This piece closes the top of a folding camera drone over its electronics and carries accessories. 100,000 a year are needed. Datum: x forward, y left, z up from the floor, in mm.

- It meets the frame on a plane at z = 95.5 + 0.035x. Corners of the left half's outline (x, y): (-99, 15.5), (-79, 28), (16, 27), (42, 42), (100, 34), (114, 20).
- The frame offers 1.6 mm screws from each side at (x, z) = (-75, 88.8) and (-10, 90), and 2 mm screws from below at (72, ±29), heads at z 95.
- A 130 g accessory sits on a face at z 107.8, on M2 threads at (22, ±11), with a 3.2 x 9 mm USB-C socket between. It presses with 3.5 N at full thrust; a cover can replace it.
- Barrels look up: 5 mm at (84, ±19), 11 mm at (50, 0).
- Camera barrels of 7 mm straddle the joint at (106.9, ±26.9) and (-90, ±21).
- A tail opening, y ±8, reaches up to z 93.6.

A large, thin cover with many seats at this volume is an injection moulding, here in PC-ABS with a 1.3 mm wall. A steep shoulder leans in all round and blends into a crowned back, which rises to z 110.

Four lugs hang inside the frame's flanks and take the side screws. Their 1.28 mm pilot holes lie across the mould's opening, so two slides form them. Four thin tabs reach 2 mm past the joint and locate the rim. Two 4.4 mm bosses in the nose take the screws from below.

The accessory face is a 14 x 30 mm recess with a 1.2 mm floor. Bosses of 6 mm under it hold threaded inserts, since an accessory is changed often and moulded threads would wear. A shallow recess behind leaves room for a fingernail under a cover. Each upward barrel gets a ring as its seat. The corner barrels cut half circles into the rim, so those cameras are laid in before the shell closes.

The model, in CadQuery:

```python
"""Top shell."""

import math
import cadquery as cq

SIDES = (1, -1)
WALL, SHELL_WALL = 1.2, 1.3
DRAFT = 1.0
LONG_DRAFT = 0.6  # on the lugs, the tabs and the nose bosses
SMALL_PILOT = 1.28
PILOT = 1.6
BOSS = 4.4
TAIL_X, BOW_X, NOSE_X = -99, 47, 114
SEAM_Z, SEAM_RISE = 95.5, 2
TAIL_PLAN = [(TAIL_X, 15.5, 7), (-79, 28, 10)]
HULL_PLAN = [*TAIL_PLAN, (BOW_X, 26.7, 8)]
NOSE_PLAN = [(42, 42, 14), (100, 34, 10), (NOSE_X, 20, 8)]
TOP_PLAN = [*TAIL_PLAN, (16.3, 27, 4), *NOSE_PLAN]
CROWN = [(-104, 99.5), (-70, 104), (-30, 107.5), (10, 109.5), (50, 110), (85, 109), (119, 106.5)]  # x, height
CROWN_HALF, CROWN_DROP = 46, 6.5
SIDE_SCREWS, SIDE_SEAT = [(-75, 88.8), (-10, 90)], 1.1  # x, z
NOSE_SCREW, NOSE_SCREW_Z = (72, 29), 95
FISHEYES = [(106.9, 26.9, 45), (-90, 21, 122)]  # x, y, heading
FISHEYE_D, EYE_D = 7, 5
UP_EYE = (84, 19, 105.4)
BEACON, BEACON_D = (50, 0, 108), 11
ACCESSORY, ACCESSORY_SIZE, ACCESSORY_HOLES = (22, 0, 107.8), (14, 30), 22
NAIL_RECESS = (7, 11)
PORT = (-8, 8, 85.6, 93.6)  # y and z of the opening for a USB-C plug (12.35 x 6.5) and a microSD card
ALONG_Y = cq.Location(cq.Plane.named("XZ"))
SEAM = cq.Location((0, 0, SEAM_Z), (0, 1, 0), -SEAM_RISE)


def tan(degrees):
    return math.tan(math.radians(degrees))


def whole(half):
    """A symmetric outline from its left half."""
    return [*half, *((x, -y, r) for x, y, r in reversed(half))]


def oblong(x0, x1, y0, y1, r=0):
    return [(x0, y0, r), (x1, y0, r), (x1, y1, r), (x0, y1, r)]


def centred(w, h, r=0, x=0, y=0):
    return oblong(x - w / 2, x + w / 2, y - h / 2, y + h / 2, r)


def ring(corners, z=0, grow=0):
    """A closed outline through rounded corners, grown outward, at the height z."""
    points = [cq.Vector(x, y, z) for x, y, _ in corners]
    hand = math.copysign(1, sum(a.x * b.y - a.y * b.x for a, b in zip(points, points[1:] + points[:1])))
    bends = []
    for k, p in enumerate(points):
        a, b = (p - points[k - 1]).normalized(), (points[(k + 1) % len(points)] - p).normalized()
        turn = math.atan2(a.cross(b).z, a.dot(b))
        p = p + cq.Vector(a.y + b.y, -a.x - b.x, 0) * (hand * grow / (1 + a.dot(b)))
        bend = [p]
        if corners[k][2]:
            r = max(corners[k][2] + grow * hand * math.copysign(1, turn), 0.25)
            reach = r * math.tan(abs(turn) / 2)
            bend = [p - a * reach, p + (b - a).normalized() * (r / math.cos(turn / 2) - r), p + b * reach]
        bends.append(bend)
    edges = []
    for bend, following in zip(bends, bends[1:] + bends[:1]):
        if len(bend) == 3:
            edges.append(cq.Edge.makeThreePointArc(*bend))
        if (following[0] - bend[-1]).Length > 1e-6:
            edges.append(cq.Edge.makeLine(bend[-1], following[0]))
    return cq.Wire.assembleEdges(edges)


def stack(corners, *levels):
    """One outline lofted through levels (z, grow)."""
    return cq.Solid.makeLoft([ring(corners, *level) for level in levels], True)


def drafted(corners, z0, z1, angle=DRAFT):
    """A prism that has its size at z0 and narrows toward z1; a negative angle widens it."""
    return stack(corners, (z0, 0), (z1, -abs(z1 - z0) * tan(angle)))


def post(x, y, z0, z1, d, angle=0):
    """A round boss or hole of diameter d at z0 that narrows toward z1."""
    h, foot = z1 - z0, cq.Location(cq.Plane((x, y, z0), (0.6, 0.8, 0), (0, 0, 1)))
    if angle:
        return cq.Solid.makeCone(d / 2, d / 2 - h * tan(angle), h).moved(foot)
    return cq.Solid.makeCylinder(d / 2, h).moved(foot)


def both(*solids):
    """The solids and their mirror images on the other side."""
    return cq.Workplane("XY").newObject([s for solid in solids for s in (solid, solid.mirror("XZ"))])


def common(a, b):
    return max(a.intersect(b).clean().Solids(), key=lambda s: s.Volume())


def hull_y(x):
    (x0, y0, _), (x1, y1, _) = HULL_PLAN[1:]
    return y0 + (y1 - y0) * (x - x0) / (x1 - x0)


def port_lintel():
    return drafted(oblong(TAIL_X - 1, TAIL_X + 3, PORT[0] - 0.15, PORT[1] + 0.15), PORT[3], 90, -DRAFT)


def fisheye_places():
    return [
        cq.Location((x, side * y, SEAM_Z + x * tan(SEAM_RISE)), (0, 0, 1), side * heading)
        * cq.Location((0, 0, 0), (0, 1, 0), 90)
        for x, y, heading in FISHEYES
        for side in SIDES
    ]


def fisheye_seats():
    seat = post(0, 0, -4, 2, FISHEYE_D + 0.1)
    return cq.Workplane("XY").newObject([seat.moved(place) for place in fisheye_places()])


def canopy(inset=0):
    """The top shell's outer body: a steep shoulder all round, blended into a crowned back."""
    arches = []
    for x, z in CROWN:
        top = z - inset
        arches.append(
            cq.Workplane("YZ", origin=(x, 0, 0))
            .moveTo(CROWN_HALF, top - CROWN_DROP)
            .threePointArc((0, top), (-CROWN_HALF, top - CROWN_DROP))
            .lineTo(-CROWN_HALF, 70)
            .lineTo(CROWN_HALF, 70)
            .close()
            .val()
        )
    low = -12 if inset else 0
    shoulder = stack(whole(TOP_PLAN), (low, -inset - low * tan(4)), (1.5, -inset - 0.1), (16, -inset - 5))
    body = common(shoulder.moved(SEAM), cq.Solid.makeLoft(arches))
    return body.fillet(3 - inset, cq.Workplane(obj=body).faces(">Z").edges().vals())


def accessory_outline(grow=0):
    return centred(ACCESSORY_SIZE[0] + 2 * grow, ACCESSORY_SIZE[1] + 2 * grow, 4 + grow, ACCESSORY[0])


def nail_recess(grow=0):
    x, (length, width) = ACCESSORY[0] - ACCESSORY_SIZE[0] / 2, NAIL_RECESS
    return oblong(x - length - grow, x + 5, -width / 2 - grow, width / 2 + grow, 3 + grow)


def make_top_shell():
    core = canopy(WALL / 2)

    def inside(solid):
        return common(solid, core)

    ax, _, az = ACCESSORY
    shell = cq.Workplane(obj=canopy()).cut(cq.Workplane(obj=canopy(SHELL_WALL)))

    # Lugs for the side screws, locating tabs, bosses for the nose screws
    for x, z in SIDE_SCREWS:
        y = hull_y(x) - SIDE_SEAT - WALL - 0.1
        lug = drafted(oblong(x - 1.8, x + 1.8, y - 4, y, 0.4), z - 2.2, 115, -LONG_DRAFT)
        shell = shell.union(both(inside(lug)))
        shell = shell.cut(both(post(x, z, y - 5, y + 1, SMALL_PILOT).moved(ALONG_Y)))
    for x in (-38, 8):
        y = hull_y(x)
        tab = drafted(oblong(x - 0.7, x + 0.7, y - 4, y - 1.4), SEAM_Z + x * tan(SEAM_RISE) - 2, 115, -LONG_DRAFT)
        shell = shell.union(both(inside(tab)))
    shell = shell.union(both(inside(post(*NOSE_SCREW, NOSE_SCREW_Z + WALL, 115, BOSS, -LONG_DRAFT))))
    shell = shell.cut(both(post(*NOSE_SCREW, NOSE_SCREW_Z, NOSE_SCREW_Z + 9, PILOT)))

    # Seats of the upward cameras and the beacon
    up_eyes = [((UP_EYE[0], side * UP_EYE[1], UP_EYE[2]), EYE_D) for side in SIDES]
    for (x, y, z), d in [(BEACON, BEACON_D), *up_eyes]:
        shell = shell.union(inside(post(x, y, z, 115, d + 3, -DRAFT)))
        shell = shell.cut(post(x, y, z - 1, 115, d + 0.1))

    # Accessory face: USB-C socket between two M2 inserts
    shell = (
        shell.union(inside(drafted(accessory_outline(WALL), az - WALL, 115, -DRAFT)))
        .union(both(post(ax, ACCESSORY_HOLES / 2, az - 5, az - 0.5, 6, -DRAFT)))
        .union(inside(drafted(nail_recess(WALL), az - WALL, 115, -DRAFT)))
        .cut(drafted(nail_recess(), az, 115, -DRAFT))
        .cut(drafted(accessory_outline(), az, 115, -DRAFT))
        .cut(both(post(ax, ACCESSORY_HOLES / 2, az - 6, az + 1, 3)))
        .cut(drafted(centred(3.3, 9.1, 1.4, ax), az - 2, az + 1, 0))
    )
    return shell.cut(port_lintel()).cut(fisheye_seats())


result = make_top_shell()
```
